This is the fixed column of a table SCARA robot, 300 a year, used indoors. Measure from the table top and the shoulder axis, with y to the rear. It stands on a 220 x 265 mm plate (y −100 to 165) whose top is at 12, held by M10 bolts at x ±82.5, y −77.5 and 107.5, with 6 mm dowels at x ±82, y 15. At height 374 it takes the shoulder drive: a 90 mm spigot, twelve M4 on a 102 circle, and a 60 mm square motor hanging 90 below. The arm's underside sweeps at 372, with a 118 bore round the drive. Behind, at y 158, an 88 x 200 connector plate centred at 116 high has M4 screws at 76 x 186; an M32 conduit fitting, 50 across, stands at y 118. Under the plate, at x −36 and 91 high, an M4 screw holds the earth lug, which stands 3.4 mm high. Two 32 mm stop buffers with M6 studs sit at x ±18, y 79, height 348, pointing outward and 20° forward. Either may push back with 13 kN.

The piece is a hollow box with a tube on top, so I sand cast it in A356 round one core and mill both ends. It needs T6: I estimate local peaks near 145 MPa at the stops, against a yield of 165, and the as-cast alloy yields at half that.

The column is 147 x 177 with walls of about 6 mm. A narrower housing, 112 wide, runs back to the connector plate and has a 62 x 176 window for reaching the plugs. The neck is 116 across and thickens at its top into a 22 mm deep ring for the M4 threads. Its last 5 mm are milled to 113, which leaves 2.5 mm to the arm's bore.

Both buffers share one rib behind the neck. It is solid at their seats and hollow below, and its back is scooped out to pass the conduit fitting. The foot is 190 x 210. One dowel hole is a slot, so spacing errors don't bind.

The part in FreeCAD (millimetres):

```python
"""Pedestal."""

import math
import FreeCAD as App
import Part
from FreeCAD import Vector

PITCH = {3: 0.5, 4: 0.7, 5: 0.8, 6: 1, 8: 1.25, 10: 1.5}
CLEAR = {3: 3.4, 4: 4.5, 5: 5.5, 6: 6.6, 10: 11}
LEAD_IN = 0.5
DOWEL_TRAVEL = 2  # the second dowel of a pair stands in a slot that points at the first
EDGE_BREAK = 0.2
STOCK, DRAFT, POCKET_DRAFT, CAST_FILLET = 2.5, 1, 1.5, 3
CENTRE = [(0, 0)]
X, Z = Vector(1, 0, 0), Vector(0, 0, 1)


def ring_of(circle, count, start=0, about=(0, 0)):
    """Points evenly spaced on a pitch circle."""
    turns = [math.radians(start + 360 * k / count) for k in range(count)]
    return [(about[0] + circle / 2 * math.cos(t), about[1] + circle / 2 * math.sin(t)) for t in turns]


def pairs(*points):
    """Each point and its mirror image across the centre line."""
    return [(x, side * y) for x, y in points for side in (1, -1)]


SHOULDER_GEAR = dict(circle=102, screw=4, thread=14, spigot=90)
GEAR_SCREWS = 12
BASE_T = 12
FOOT_W, FOOT_L, FOOT_H, FOOT_R, FOOT_EDGE, COLUMN_Y = 190, 210, 31, 15, 5, 15
FOOT_BOLTS = [(x, COLUMN_Y + y) for x, y in pairs((82.5, 92.5), (-82.5, 92.5))]
FOOT_SEAT_D, FOOT_SEAT_Z, FOOT_SEAT_OFFSET = 63, 29, 15  # each corner is faced in an arc about a point outside it
FOOT_SEATS = [(x + math.copysign(FOOT_SEAT_OFFSET, x), y + math.copysign(FOOT_SEAT_OFFSET, y)) for x, y in FOOT_BOLTS]
FOOT_DOWELS, FOOT_DOWEL_D, FOOT_DOWEL_L = [(82, COLUMN_Y), (-82, COLUMN_Y)], 6, 16
COLUMN_W, COLUMN_L, COLUMN_H, COLUMN_R, COLUMN_EDGE, COLUMN_WALL = 147, 177, 243, 22, 8, 6
NECK_R, NECK_TOP, NECK_RING = 58, 374, 22
NECK_COLLAR_R, NECK_COLLAR_TOP, NECK_COLLAR_EDGE, NECK_COLLAR_ROOT = 67, 270, 3, 2.5
REAR_W, REAR_Y, REAR_R, REAR_FACE, REAR_WALL = 112, 164, 12, 158, 14  # connector housing
WINDOW_W, WINDOW_H, WINDOW_R, PLATE_Z = 62, 176, 5, 116
PLATE_SCREWS = pairs((38, 93), (-38, 93))
DUCT_Y, DUCT_SEAT_Z, DUCT_HOLE, CEILING_Z = 118, 241, 32.5, COLUMN_H - COLUMN_WALL
NECK_CUT_D, NECK_CUT_Z = 113, 369  # the neck's top is milled where the arm's skirt runs round it, 2.5 clear
BUFFER = dict(d=32, stud=6, thread_l=13.5)
STOP_ANGLE, STOP_R, STOP_SETBACK, STOP_Z, STOP_STOCK = 160, 80, 10, 348, 2
STOP_RIB_ROOT, STOP_RIB_BACK, STOP_RIB_CORNER, STOP_RELIEF_R = 48, 99, 5, 27  # the relief in the rib's back passes the conduit's fitting
STOP_SEAT_Z, STOP_SEAT_CORNER = 330, 5
STOP_CORE_Z = STOP_SEAT_Z - COLUMN_WALL  # the rib is hollow below the seats
EARTH_AT, EARTH_SEAT_D, EARTH_SEAT_H = (36, -25), 14, 5  # in the rear face, under the connector plate
FITTING_D = 50


def lean(height, degrees=DRAFT):
    return height * math.tan(math.radians(degrees))


def corners(outline):
    """Arc centre, radius and the inward normals of both edges at each (x, y, radius) of an anticlockwise outline.

    A hollow corner has a negative radius.
    """
    found = []
    for k, (x, y, r) in enumerate(outline):
        at = Vector(x, y, 0)
        last = Vector(*outline[k - 1][:2], 0)
        following = Vector(*outline[(k + 1) % len(outline)][:2], 0)
        before = Z.cross(at - last).normalize()
        after = Z.cross(following - at).normalize()
        r = math.copysign(r, before.cross(after).z)
        found.append((at + (before + after) * (r / (1 + before.dot(after))), r, before, after))
    return found


def flat(outline):
    """The face inside an outline with rounded corners."""
    edges, ends = [], []
    for centre, r, before, after in corners(outline):
        first, last = centre - before * r, centre - after * r
        ends.append((first, last))
        if r:
            edges.append(Part.Arc(first, centre - (before + after).normalize() * r, last).toShape())
    for k in range(len(ends)):
        edges.append(Part.LineSegment(ends[k - 1][1], ends[k][0]).toShape())
    return Part.Face(Part.Wire(Part.sortEdges(edges)[0]))


def turned(profile):
    """Revolves a half section of (radius, height, corner radius) about the upright axis."""
    return flat(profile).rotated(Vector(), X, 90).revolve(Vector(), Z, 360)


def drafted(outline, start, end, taper):
    """Raises a plan between two heights; the taper narrows it on the way."""
    inset = lean(abs(end - start), taper)
    low, high = Vector(0, 0, start), Vector(0, 0, end)
    faces, uprights = [], []
    for centre, r, before, after in corners(outline):
        if r:
            first, last = [(centre - n * r + low, centre - n * (r - inset) + high) for n in (before, after)]
            axis = Vector(0, 0, math.copysign(1, r))
            faces.append(Part.makeLine(*first).revolve(centre, axis, math.degrees(before.getAngle(after))))
        else:
            first = last = (centre + low, centre + (before + after) * (inset / (1 + before.dot(after))) + high)
        uprights.append((first, last))
    for k in range(len(uprights)):
        (a, b), (c, d) = uprights[k - 1][1], uprights[k][0]
        faces.append(Part.Face(Part.makePolygon([a, c, d, b, a])))
    caps = []
    for z in (start, end):
        rim = [e for f in faces for e in f.Edges if abs(e.CenterOfMass.z - z) < 1e-6]
        caps.append(Part.Face(Part.Wire(Part.sortEdges(rim)[0])))
    skin = Part.makeCompound(faces + caps)
    skin.sewShape()
    return Part.makeSolid(skin.Shells[0])


def bored(points, d, start, end, plane=App.Placement()):
    """Round holes from height start to height end."""
    holes = [Part.makeCylinder(d / 2, abs(end - start), Vector(x, y, min(start, end))) for x, y in points]
    return [hole.transformed(plane.toMatrix()) for hole in holes]


def tapped(points, size, start, end, plane=App.Placement()):
    """Blind threads from start to end, drilled two pitches deeper."""
    deeper = end + math.copysign(2 * PITCH[size], end - start)
    return bored(points, size, start, end, plane) + bored(points, size - PITCH[size], end, deeper, plane)


def dowel_slot(points, d):
    """The slot at the second of two dowels."""
    first, second = [Vector(x, y, 0) for x, y in points]
    along = (second - first).normalize()
    across = Z.cross(along) * (d / 2)
    head, tail = second + along * (DOWEL_TRAVEL / 2), second - along * (DOWEL_TRAVEL / 2)
    return Part.Face(Part.Wire([
        Part.LineSegment(tail - across, head - across).toShape(),
        Part.Arc(head - across, head + along * (d / 2), head + across).toShape(),
        Part.LineSegment(head + across, tail + across).toShape(),
        Part.Arc(tail + across, tail - along * (d / 2), tail - across).toShape(),
    ]))


def oblong(x0, x1, width, radius):
    """A plan from x0 to x1, even about the centre line."""
    return [(x0, -width / 2, radius), (x1, -width / 2, radius), (x1, width / 2, radius), (x0, width / 2, radius)]


def edges_at(shape, z):
    """The edges centred at a height."""
    return [e for e in shape.Edges if abs(e.CenterOfMass.z - z) < 0.001]


REAR_PLANE = App.Placement(Vector(0, REAR_FACE, PLATE_Z), App.Rotation(Vector(0, 1, 1), 180))  # x runs to -x, y up, z out of the face
STOP_TURNS = {side: App.Placement(Vector(), App.Rotation(Z, side * STOP_ANGLE - 90))
              * App.Placement(Vector(0, side * STOP_SETBACK, 0), App.Rotation()) for side in (1, -1)}  # x runs out along a buffer's seat
STOP_PLANES = [turn * App.Placement(Vector(STOP_R, 0, STOP_Z), App.Rotation(X, side * 90)) for side, turn in STOP_TURNS.items()]
STOP_RIB_SPREAD = lean(NECK_CUT_Z - CEILING_Z)


def column_plan(inset=0, rear=0):
    """The column and the narrower connector housing behind it, at the table."""
    front, back = COLUMN_Y - COLUMN_L / 2 + inset, COLUMN_Y + COLUMN_L / 2 - inset
    side, housing = COLUMN_W / 2 - inset, REAR_W / 2 - inset
    half = [(side, front, COLUMN_R - inset), (side, back, REAR_R - inset / 2),
            (housing, back, 5 + inset / 2), (housing, REAR_Y - rear, REAR_R + 4 - inset)]
    return half + [(-x, y, r) for x, y, r in half[::-1]]


def stop_rib_plan(back, inset=0):
    """The stop rib at its foot: a wedge from inside the neck to its back, with stock and draft over both buffers' seats"""
    root = STOP_TURNS[1].multVec(Vector(STOP_RIB_ROOT, inset - STOP_STOCK - STOP_RIB_SPREAD, 0))
    wide = root.x + lean(back - root.y, 180 - STOP_ANGLE)
    return [(root.x, root.y, 0), (wide, back, STOP_RIB_CORNER), (-wide, back, STOP_RIB_CORNER), (-root.x, root.y, 0)]


def pedestal_outside():
    """The casting's skin, with stock under the foot and over the neck."""
    top = NECK_TOP + STOCK
    column = drafted(column_plan(), BASE_T - STOCK, COLUMN_H, DRAFT)
    foot = drafted(oblong(-FOOT_W / 2, FOOT_W / 2, FOOT_L, FOOT_R), BASE_T - STOCK, FOOT_H, POCKET_DRAFT)
    skin = column.fuse(foot.translated(Vector(0, COLUMN_Y, 0))).removeSplitter()

    def gap(edge):
        middle = edge.valueAt((edge.FirstParameter + edge.LastParameter) / 2)
        return column.distToShape(Part.Vertex(middle))[0]

    skin = skin.makeFillet(FOOT_EDGE, [e for e in edges_at(skin, FOOT_H) if gap(e) > 1])
    skin = skin.makeFillet(CAST_FILLET, [e for e in edges_at(skin, FOOT_H) if gap(e) < 1])
    skin = skin.makeFillet(COLUMN_EDGE, edges_at(skin, COLUMN_H))

    neck = Part.makeCone(NECK_R + lean(top - CEILING_Z), NECK_R, top - CEILING_Z, Vector(0, 0, CEILING_Z))
    skin = skin.fuse(neck).removeSplitter()
    skin = skin.fuse(drafted(stop_rib_plan(STOP_RIB_BACK), CEILING_Z, NECK_CUT_Z, DRAFT)).removeSplitter()
    relief = Part.makeCone(STOP_RELIEF_R, STOP_RELIEF_R + STOP_RIB_SPREAD, NECK_CUT_Z - COLUMN_H, Vector(0, DUCT_Y, COLUMN_H))
    skin = skin.cut(relief).removeSplitter()
    skin = skin.makeFillet(CAST_FILLET, [e for e in skin.Edges if e.BoundBox.ZLength > 60 and not isinstance(e.Curve, Part.Line)])

    # the collar at the neck's foot
    collar = NECK_COLLAR_R - lean(NECK_COLLAR_TOP - CEILING_Z)
    root = NECK_R + lean(top - NECK_COLLAR_TOP) - EDGE_BREAK
    ring = turned([(0, CEILING_Z, 0), (NECK_COLLAR_R, CEILING_Z, 0), (collar, NECK_COLLAR_TOP, NECK_COLLAR_EDGE),
                   (root, NECK_COLLAR_TOP, NECK_COLLAR_ROOT), (root, NECK_COLLAR_TOP + 2 * CAST_FILLET, 0),
                   (0, NECK_COLLAR_TOP + 2 * CAST_FILLET, 0)])
    return skin.fuse(ring).removeSplitter()


def pedestal_room():
    """The core: column, connector housing, stop rib and neck, with a thick ring left for the gear's screws"""
    bore = SHOULDER_GEAR["spigot"] / 2 - STOCK
    room = cast_room(column_plan(COLUMN_WALL, REAR_WALL), BASE_T - STOCK, CEILING_Z, DRAFT)
    rib = cast_room(stop_rib_plan(DUCT_Y - STOP_RELIEF_R - COLUMN_WALL, COLUMN_WALL), CEILING_Z, STOP_CORE_Z, DRAFT)
    collar, step = NECK_COLLAR_R - COLUMN_WALL, NECK_COLLAR_TOP - COLUMN_WALL
    neck = turned([(0, CEILING_Z - 5, 0), (collar, CEILING_Z - 5, 0), (collar - 1, step - 1, CAST_FILLET),
                   (NECK_R - 4, step + 2, CAST_FILLET), (NECK_R - 5.5, NECK_TOP - 2 * NECK_RING, 0),
                   (bore, NECK_TOP - NECK_RING, 0), (bore, NECK_TOP + STOCK, 0), (0, NECK_TOP + STOCK, 0)])
    return room.fuse(rib).removeSplitter().fuse(neck).removeSplitter()


def pedestal_casting():
    """The core also forms the upright rear face, its window and the recess for the earth lug"""
    casting = pedestal_outside().cut(pedestal_room())
    casting = casting.common(Part.makeBox(2 * far, far + REAR_FACE, 2 * far, Vector(-far, -far, 0)))
    window = drafted(oblong(-WINDOW_W / 2, WINDOW_W / 2, WINDOW_H, WINDOW_R), 0, -REAR_WALL - 2, POCKET_DRAFT)
    earth = Part.makeCone(EARTH_SEAT_D / 2 - 0.5, EARTH_SEAT_D / 2, EARTH_SEAT_H, Vector(*EARTH_AT, -EARTH_SEAT_H))
    return casting.cut([tool.transformed(REAR_PLANE.toMatrix()) for tool in (window, earth)]).removeSplitter()


def cast_room(plan, start, end, taper):
    """A drafted hollow with a filleted end."""
    room = drafted(plan, start, end, taper)
    return room.makeFillet(CAST_FILLET, edges_at(room, end))


gear, far = SHOULDER_GEAR, 2 * REAR_Y
pedestal = pedestal_casting()
pedestal = pedestal.common(Part.makeBox(2 * far, 2 * far, NECK_TOP - BASE_T, Vector(-far, -far, BASE_T)))

cuts = bored(FOOT_BOLTS, CLEAR[10], BASE_T, FOOT_H)
cuts += bored(FOOT_SEATS, FOOT_SEAT_D, FOOT_H + CAST_FILLET, FOOT_SEAT_Z)

# reamed holes, drilled a little deeper
dowel_end = BASE_T + FOOT_DOWEL_L / 2 + 1
cuts += bored(FOOT_DOWELS[:1], FOOT_DOWEL_D, BASE_T, dowel_end)
cuts += bored(FOOT_DOWELS, round(FOOT_DOWEL_D - 0.2, 1), dowel_end, dowel_end + 1)
slot = dowel_slot(FOOT_DOWELS, FOOT_DOWEL_D).translated(Vector(0, 0, BASE_T))
cuts.append(slot.extrude(Vector(0, 0, dowel_end - BASE_T)))

cuts += bored(CENTRE, gear["spigot"], NECK_TOP, NECK_TOP - 2 * NECK_RING)
cuts.append(Part.makeCone(gear["spigot"] / 2, gear["spigot"] / 2 + LEAD_IN, LEAD_IN, Vector(0, 0, NECK_TOP - LEAD_IN)))
cuts += tapped(ring_of(gear["circle"], GEAR_SCREWS), gear["screw"], NECK_TOP, NECK_TOP - gear["thread"])
cuts += bored([(0, DUCT_Y)], FITTING_D, COLUMN_H + 1, DUCT_SEAT_Z)
cuts += bored([(0, DUCT_Y)], DUCT_HOLE, DUCT_SEAT_Z, CEILING_Z - 1)
skirt = Part.makeCylinder(NECK_COLLAR_R, NECK_TOP - NECK_CUT_Z, Vector(0, 0, NECK_CUT_Z))
cuts.append(skirt.cut(Part.makeCylinder(NECK_CUT_D / 2, NECK_TOP - NECK_CUT_Z, Vector(0, 0, NECK_CUT_Z))))

for (side, turn), plane in zip(STOP_TURNS.items(), STOP_PLANES):
    seat = flat(oblong(STOP_R - BUFFER["d"] / 2 - STOP_SEAT_CORNER, 2 * STOP_R, 2 * STOP_SEAT_CORNER, STOP_SEAT_CORNER - 0.01))
    seat = seat.translated(Vector(0, -side * STOP_SEAT_CORNER, STOP_SEAT_Z)).extrude(Vector(0, 0, NECK_TOP - STOP_SEAT_Z))
    cuts.append(seat.transformed(turn.toMatrix()))
    cuts += tapped(CENTRE, BUFFER["stud"], 0, -BUFFER["thread_l"], plane)
cuts += bored([*PLATE_SCREWS, EARTH_AT], 4, 0, -REAR_WALL - 2, REAR_PLANE)

result = pedestal.cut(cuts).removeSplitter()
Part.show(result)
```
